An optical fibre counts the turns of a blackened turbine wheel at up to 70,000 rpm, and needs four bright marks a turn to look at; 100 sets are needed a year. The marks are bonded to the wheel's back, a flat face 48 mm across round a hub of 34 mm that stands 1.8 mm high and runs 0.012 mm from a fixed wall. The fibre's 3 mm ferrule looks at 20.5 mm radius from 0.7 mm inside that wall, and the marks must not upset the balance or depend on the glue alone to stay on.

Four loose marks would hang on their glue, so they are the bare sectors of one uncut ring round the hub. The disc is laser-cut from bright 5052-H32 sheet, which needs no coating to reflect.

Four bright sectors, 45° wide, with equal ones painted matt black between them through a mask, give even pulses and keep the disc itself balanced. Its play on the hub can still set it 0.1 mm off centre, a turning pull of about 5 N at full speed, so the rotor is balanced with the painted disc bonded on. The sectors reach from 17.1 to 23 mm radius, so the whole ferrule sees either bright metal or black paint.

The ring is 34.2 mm inside, 0.1 mm clear of the hub, and 46 mm outside. Open gaps in place of the black sectors would need no paint, but would leave four vanes on a ring only 37 mm outside. At full speed, ring and vanes would pull it with about 102 N. Over its 1.4 x 0.5 mm section that averages 146 MPa, below the alloy's yield of about 190 MPa. Bending between the vanes would come on top: about 68 N mm at their roots, which on that ring's section modulus of 0.163 mm³ is some 420 MPa. Without the glue it would yield. The uncut ring's highest stress is about 70 MPa, at the bore, so it holds the marks together round the hub even without the glue. The glue must still keep it in place, and a spin test must prove the joint.

At 0.5 mm thick, the disc stays 1.3 mm below the hub's face and cannot rub on the wall. The fibre then looks across about 2 mm.

The model, in CadQuery:

```python
"""Reflector disc. An uncut ring with four bright sectors between four black ones: four pulses a turn."""

import cadquery as cq

PLAY = 0.1  # between the wheel's hub and the disc, all round
BEARING_D = 34
REFLECTOR_D, REFLECTOR_T = 46, 0.5

# Four 45° sectors of the face that the fibre sees are painted matt black, with equal bare ones between; the paint isn't drawn
disc = (
    cq.Workplane("XY")
    .circle(REFLECTOR_D / 2)
    .circle((BEARING_D + 2 * PLAY) / 2)
    .extrude(REFLECTOR_T)
)

result = disc
```
